On a laboratory plate reader, one round key calls the plate carriage forward. This part marks the area round that key, so that users find it at once, on a painted cover that slopes 4°.

Positions are on the cover's surface: x from the reader's centre line, y rearwards from the hood's front edge.

- Key: 24 mm across, centred at x -188, y -74.5. Its fixed rim stands 0.8 mm above the cover. The button inside the rim is 21.5 mm across; its top stands 0.9 mm above the cover and moves down 0.4 mm. It must never sink below the marked area round the key.
- Indicator light: 4 mm across, 8 mm to the right of the key's centre and 8 mm behind it.
- Free flat area: x -239 to -153, y -168 to -0.4. A lid hinge stands just to the right.
- The surface is wiped with mild detergent, and with 70% ethanol after spills.
- 400 are needed each year.

A flat coloured field is enough to mark the key, so this is a self-adhesive PET film, laser cut. PET withstands the detergent and the 70% ethanol.

The film is 0.5 mm thick. The pressed button's top is at 0.9 - 0.4 = 0.5 mm, level with the film. A thicker film would stand above it. The key's own rim is 0.8 - 0.5 = 0.3 mm higher than the pressed button, but a fingertip fits inside its 21.5 mm and can still push the button fully home.

The key's hole is 24.4 mm across, which leaves 0.2 mm all round for placing the film by hand. The light's 4.4 mm hole runs into it, because the light's centre is only 11.3 mm from the key's.

The right edge is straight and ends at x -153.2, just short of the hinge. The front left corner is a quarter ellipse.

CAD program (FreeCAD, mm):

```python
"""Overlay."""

import math

import FreeCAD as App
import Part
from FreeCAD import Vector

LID_W = 189.5
LID_GAP = 3
LID_X = 41
KEY = (-188, -74.5)
KEY_D = 24
LED = (8, 8)
FILM = 0.5
LUGS_X = [LID_X + k * (LID_W + LID_GAP) for k in (-1, 0, 1)]


right, start = LUGS_X[0] - 1.7, -112
ellipse = Part.Ellipse(Vector(right, start, 0), right + 220, 48)
curve = Part.ArcOfEllipse(ellipse, math.pi, 1.5 * math.pi).toShape()
sides = Part.makePolygon([
    Vector(right, start - 48, 0),
    Vector(right, -1, 0),
    Vector(-220, -1, 0),
    Vector(-220, start, 0),
])
outline = Part.Wire([curve] + sides.Edges)
overlay = Part.Face(outline).extrude(Vector(0, 0, FILM))

key = Part.makeCylinder(KEY_D / 2 + 0.2, FILM, Vector(KEY[0], KEY[1], 0))
led = Part.makeCylinder(2.2, FILM, Vector(KEY[0] + LED[0], KEY[1] + LED[1], 0))
overlay = overlay.cut(key).cut(led).removeSplitter()

result = overlay
Part.show(result)
```
